- Joins a flat outrunner motor to the open end of a round barrel. Half of them hang upside down.
- Datum: the motor's mounting face, on its axis.
- Motor: base 40 mm across, centring boss 16 mm and 1.5 mm high, four M4 threads 8 mm deep on a 30 mm circle.
- Barrel: bore 47 mm, outside 50 mm. Four 3.4 mm holes lie 4.5 mm from its end, at 45° to the motor's screws.
- Inside, the barrel is closed to a screwdriver once both ends are fitted.
- Loads: 64 N of thrust and 2.4 N m of torque, with steady vibration.
- Rain and spray mist.
- Yearly need: 120.

No driver reaches the motor's screws inside the barrel, so the motor is screwed to this seat on the bench and the pair is then plugged in.

A 3 mm flange, 50 mm across, lies flush with the barrel. Below it, a spigot 9 mm long fits the bore with 0.05 mm of play and keeps the motor square. Its pocket is 38 mm wide, just enough for M4 cap heads, which reach 37 mm. An M4 x 10 screw then has 7 of the 8 mm of thread.

The pocket leaves a spigot wall of 4.5 mm, tapped M3 for four radial screws. The peak torque loads each with 2.4 / 0.0235 / 4 = 26 N.

Every fit is round and concentric, so the part is turned from 6061 bar: spigot, pocket and pilot in one chucking, the motor's face in a second. The holes are drilled in a jig, and anodising protects it.

The model, in CadQuery:

```python
"""Motor seat. The motor stands on z = 0; the spigot points down into the barrel."""

import cadquery as cq

GRIP = 0.05  # play of the spigot in the barrel, on the diameter
LEAD = 0.5  # lead-in chamfer
CLEAR = {3: 3.4, 4: 4.5, 6: 6.6}
BARREL_D = 50
BARREL_BORE = 47
SEAT_FLANGE, SEAT_SPIGOT, SEAT_POCKET, SEAT_SCREW = 3, 9, 38, 4.5
SEAT_SCREW_ANGLES = (45, 135, 225, 315)
MOTOR_PCD = 30
MOTOR_PILOT = 16


def turned(profile):
    """Revolves (radius, height) points about z."""
    return cq.Workplane("XZ").polyline(profile).close().revolve(360, (0, 0, 0), (0, 1, 0))


spigot, foot = (BARREL_BORE - GRIP) / 2, -SEAT_FLANGE - SEAT_SPIGOT
seat = turned([(MOTOR_PILOT / 2, 0), (BARREL_D / 2, 0), (BARREL_D / 2, -SEAT_FLANGE), (spigot, -SEAT_FLANGE), (spigot, foot + LEAD),
               (spigot - LEAD, foot), (SEAT_POCKET / 2, foot), (SEAT_POCKET / 2, -SEAT_FLANGE), (MOTOR_PILOT / 2, -SEAT_FLANGE)])

motor_holes = (
    cq.Workplane("XY")
    .polarArray(MOTOR_PCD / 2, 0, 360, 4)
    .circle(CLEAR[4] / 2)
    .extrude(-SEAT_FLANGE)
)
seat = seat.cut(motor_holes)

screw = cq.Workplane("YZ", origin=(0, 0, -SEAT_FLANGE - SEAT_SCREW)).circle(3 / 2).extrude(BARREL_D / 2)
for angle in SEAT_SCREW_ANGLES:
    seat = seat.cut(screw.rotate((0, 0, 0), (0, 0, 1), angle))

result = seat
```
